This part is the floor of a quadcopter's body: it ties four arms together and carries circuit boards with 30.5 mm (M3), 25.5 mm and 20 mm (M2) square hole patterns, in three places along the middle. From a datum midway between the motors, y toward the tail, upright arm trusses 4 mm thick enter it with 8.9 mm tabs at (±47.7, -53.2), (±24.3, -133.8), (±44.2, 45.3) and (±15.5, 124.3), turned -32, 0, 36 and 4 degrees on the +x side and mirrored opposite; M3 posts stand 8 mm either side of each (9.2 mm, and 1 mm toward the motor, at the last pair), and camera brackets take M2 screws at (±13.5, -195.6) and (±13.5, -188). One motor at full thrust pulls outward with 110 N at each of its two tabs, 254 mm propellers turn about (±168.5, -132) and (±159.5, 132), and 300 are needed a year, cheaply, for dry weather.

The plate is glass-epoxy laminate (G10 or FR-4), 2.5 mm thick, routed flat with carbide cutters and dust extraction. Low cost and dry use point to phenolic laminate, but it is too weak here (see the end). In glass-epoxy the plate weighs about 100 g, some 25 g more than in phenolic, and its sheet costs more. The outline is 343 mm long and about 123 mm wide, and stays at least 5 mm outside the propeller discs in plan.

Each tab slot is 9 x 4.1 mm. Its corners are relieved by 1 mm holes set toward the sides, so that 3.4 mm of each end stays flat. With some 2.2 mm of tab depth bearing, 110 N gives 15 MPa there.

The board places lie at y = -76, -6 and 64, each with all three hole patterns. Windows between them take out weight, and L-shaped slots ease the corners of the middle board. The nose has a round notch.

The strength of the sheet decides the material. One loaded arm is estimated to reach 76 MPa, against about 50 MPa for phenolic laminate. That is half as much again as it bears, so the plate must not be made in phenolic. Glass-epoxy of the same 2.5 mm bears some 240 MPa, three times the estimate; a load test must still come before flight.

The part in FreeCAD (millimetres):

```python
"""Bottom plate."""

import math
import FreeCAD as App
import Part
from FreeCAD import Vector

BODY_T = 2.5  # glass-epoxy laminate, G10 or FR-4; phenolic is too weak
TRUSS_T = 4
M3_HOLE = 3.2
M2_HOLE = 2.2
INSIDE_R = 1.2  # least corner radius of a window
FRONT_ARM, REAR_ARM = (168.5, -132, -16.2), (159.5, 132, 20)
ARM_LENGTH, ROOT_SPACING, TRUSS_ANGLE = 138, 84, 16
POST_SPACING = 16  # of the two standoffs beside a root
TAIL_POST_SPACING, TAIL_POST_SHIFT = 18.4, 1
ROOT_SLOT = 9
TAB_PLAY = 0.1
RELIEF_D, RELIEF_INSET = 1, (0.45, 0.15)  # drilled in a slot's corners, toward its sides, so that its ends keep 3.4 to bear on
NOSE_Y = -199.8
BODY_FRONT = [(0, NOSE_Y, 0), (17, NOSE_Y, 2), (20.3, -192.5, 8), (19.2, -174, 150), (20.8, -158, 8), (36, -142, 6), (36, -95.5, 95), (63, -50.5, 7)]
BOTTOM_WAIST = [(43, -21.5, 20)]
BODY_REAR = [(35, 7.5, 52), (60.5, 42.5, 7), (29.8, 84.5, 95), (25, 145, 9), (0, 140, 60)]
LENS_NOTCH_R, LENS_NOTCH_Y = 12, -205
NOSE_WINDOW = [(0, -181.5, 0), (8, -181.5, 2), (8, -145.5, 3), (0, -145.5, 0)]
LEAD_WINDOW_Y = 81.3
STACK_Y, STACK_PITCH = -6, 70
STACK_M3, STACK_M2_LARGE, STACK_M2_SMALL = 30.5, 25.5, 20  # square board patterns
BOTTOM_CENTRE_WINDOWS = [
    [(0, -102, 0), (17, -102, 4), (0, -85, 2)],
    [(0, -67, 2), (22, -45.5, 2), (0, -45.5, 0)],
    [(0, 32, 0), (22.5, 32, 2), (0, 54.5, 2)],
    [(0, 73.5, 2), (14, 87.5, 3), (10, 112, 3), (0, 112, 0)]]
BOTTOM_SIDE_WINDOWS = [
    [(22.5, -90.5, INSIDE_R), (40, -46.5, 3.8), (8.5, -76.5, INSIDE_R)],
    [(8.5, 64, INSIDE_R), (31, 41.5, 3), (22, 77.5, INSIDE_R)]]
FLEX_CORNER, FLEX_LEG, FLEX_R, FLEX_W = 22, 12, 5, 2.5  # slots that ease the middle board's corners
CAMERA_Y = -201.5
CHEEK_X = 11.5
CHEEK_T = 4
FOOT_SCREWS = (5.9, 13.5)


def place(x, y, heading):
    return App.Placement(Vector(x, y, 0), App.Rotation(Vector(0, 0, 1), heading))


def both_sides(x, y, heading):
    return [place(x, y, heading), place(-x, y, 180 - heading)]


MOTORS = both_sides(*FRONT_ARM) + both_sides(*REAR_ARM)
ARM_ROOTS = [place(-ARM_LENGTH, side * ROOT_SPACING / 2, -side * TRUSS_ANGLE) for side in (1, -1)]
ROOTS = [motor * root for motor in MOTORS for root in ARM_ROOTS]
CHEEK_SCREWS = [(side * (CHEEK_X + CHEEK_T / 2), CAMERA_Y + aft) for side in (1, -1) for aft in FOOT_SCREWS]


def posts_beside(root):
    at_tail = root.Base.y > LEAD_WINDOW_Y
    shift, spacing = (TAIL_POST_SHIFT, TAIL_POST_SPACING) if at_tail else (0, POST_SPACING)
    posts = [root.multVec(Vector(shift, side * spacing / 2, 0)) for side in (1, -1)]
    return [(post.x, post.y) for post in posts]


def square(y, size):
    return [(i * size / 2, y + j * size / 2) for i in (1, -1) for j in (1, -1)]


BODY_POSTS = [post for root in ROOTS for post in posts_beside(root)]


def prism(edges):
    """A closed outline, extruded to the thickness of the plate."""
    wire = Part.Wire([edge.toShape() for edge in edges])
    return Part.Face(wire).extrude(Vector(0, 0, BODY_T))


def cylinder(x, y, radius):
    return Part.makeCylinder(radius, BODY_T, Vector(x, y, 0))


def rounded(corners):
    """A polygon whose corners are (x, y, radius)."""
    points = [Vector(x, y, 0) for x, y, r in corners]
    bends = []
    for i, corner in enumerate(points):
        r = corners[i][2]
        before = (points[i - 1] - corner).normalize()
        after = (points[(i + 1) % len(points)] - corner).normalize()
        inward = (before + after).normalize()
        half_angle = before.getAngle(after) / 2
        reach = r / math.tan(half_angle)
        middle = corner + inward * (r / math.sin(half_angle) - r)
        bends.append((corner + before * reach, middle, corner + after * reach))
    edges = []
    for i, (start, middle, end) in enumerate(bends):
        edges.append(Part.LineSegment(bends[i - 1][2], start))
        edges.append(Part.Arc(start, middle, end))
    return prism(edges)


def symmetric(half):
    """The whole outline from one half, whose first and last corner lie on the line of symmetry."""
    other = [(-x, y, r) for x, y, r in half[-2:0:-1]]
    ends = [[corner] if corner[2] else [] for corner in (half[0], half[-1])]
    return rounded(ends[0] + half[1:-1] + ends[1] + other)


def left_and_right(corners):
    return [rounded([(side * x, y, r) for x, y, r in corners]) for side in (1, -1)]


def channel(corner, leg, radius, width):
    """A slot with round ends along a line with a rounded bend."""
    end, bend = corner - leg, corner - radius
    outer, inner = corner + width / 2, corner - width / 2
    tip = end - width / 2
    outer_mid = bend + (radius + width / 2) * math.sqrt(0.5)
    inner_mid = bend + (radius - width / 2) * math.sqrt(0.5)
    return prism([
        Part.LineSegment(Vector(end, outer, 0), Vector(bend, outer, 0)),
        Part.Arc(Vector(bend, outer, 0), Vector(outer_mid, outer_mid, 0), Vector(outer, bend, 0)),
        Part.LineSegment(Vector(outer, bend, 0), Vector(outer, end, 0)),
        Part.Arc(Vector(outer, end, 0), Vector(corner, tip, 0), Vector(inner, end, 0)),
        Part.LineSegment(Vector(inner, end, 0), Vector(inner, bend, 0)),
        Part.Arc(Vector(inner, bend, 0), Vector(inner_mid, inner_mid, 0), Vector(bend, inner, 0)),
        Part.LineSegment(Vector(bend, inner, 0), Vector(end, inner, 0)),
        Part.Arc(Vector(end, inner, 0), Vector(tip, corner, 0), Vector(end, outer, 0))])


def tab_slot(length):
    width = TRUSS_T + TAB_PLAY
    slot = Part.makeBox(length, width, BODY_T, Vector(-length / 2, -width / 2, 0))
    x, y = length / 2 - RELIEF_INSET[0], width / 2 - RELIEF_INSET[1]
    reliefs = [cylinder(i * x, j * y, RELIEF_D / 2) for i in (1, -1) for j in (1, -1)]
    return slot.multiFuse(reliefs).removeSplitter()


def body_blank(waist):
    """The outline with the nose's notch and window, the tab slots, and the holes for the posts and camera brackets."""
    cuts = [cylinder(0, LENS_NOTCH_Y, LENS_NOTCH_R), symmetric(NOSE_WINDOW)]
    slot = tab_slot(ROOT_SLOT)
    cuts += [slot.transformed(root.toMatrix()) for root in ROOTS]
    cuts += [cylinder(x, y, M3_HOLE / 2) for x, y in BODY_POSTS]
    cuts += [cylinder(x, y, M2_HOLE / 2) for x, y in CHEEK_SCREWS]
    return symmetric(BODY_FRONT + waist + BODY_REAR).cut(cuts)


def make_bottom_plate():
    stacks = [STACK_Y + k * STACK_PITCH for k in (-1, 0, 1)]
    ease = channel(FLEX_CORNER, FLEX_LEG, FLEX_R, FLEX_W)
    cuts = [symmetric(half) for half in BOTTOM_CENTRE_WINDOWS]
    for window in BOTTOM_SIDE_WINDOWS:
        cuts += left_and_right(window)
    cuts += [ease.transformed(place(0, STACK_Y, angle).toMatrix()) for angle in (0, 90, 180, 270)]
    for size, hole in ((STACK_M3, M3_HOLE), (STACK_M2_LARGE, M2_HOLE), (STACK_M2_SMALL, M2_HOLE)):
        cuts += [cylinder(x, y, hole / 2) for stack in stacks for x, y in square(stack, size)]
    return body_blank(BOTTOM_WAIST).cut(cuts).removeSplitter()


result = make_bottom_plate()
Part.show(result)
```
